Every circuit breaker carries its own serial number on the left side sheet of its truck, where it is read while the truck stands outside its cell. That sheet is painted steel, 3 mm thick, with two holes 96 mm apart on a level line 824 mm above the floor, for 3 mm rivets whose heads are 5.25 mm across. The plate bears no load, sees dry indoor air and the odd scrape in handling, and is needed 400 times a year.

The plate only has to stay flat, legible and in place. It is 0.8 mm aluminium 5052, 110 x 28 mm, laser cut and painted. Where a scrape goes through the paint, aluminium shows no red rust. At 400 a year a blanking tool would not pay for so simple an outline.

The rivet holes lie 96 mm apart on the plate's middle line. Between the heads that leaves 96 − 5.25 = 91 mm of clear face for the number, and 4.4 mm of plate remain outside each head. The holes are 3.2 mm, so a 3 mm rivet still goes in after painting. The corners are rounded to 1 mm.

The model, in CadQuery:

```python
"""Serial plate."""

import cadquery as cq

RIVET_HOLE = {d: d + 0.2 for d in (3, 4)}  # with room for the paint
SIDE_PLATE = (142, 824, 110, 28, 0.8, 48, 0)


def data_plate(w, h, t, rivets=0, rise=0):
    plate = cq.Workplane("XZ").rect(w, h).extrude(t).edges("|Y").fillet(1)
    if rivets:
        holes = (
            cq.Workplane("XZ")
            .pushPoints([(-rivets, rise), (rivets, rise)])
            .circle(RIVET_HOLE[3] / 2)
            .extrude(t)
        )
        plate = plate.cut(holes)
    return plate


result = data_plate(*SIDE_PLATE[2:])
```
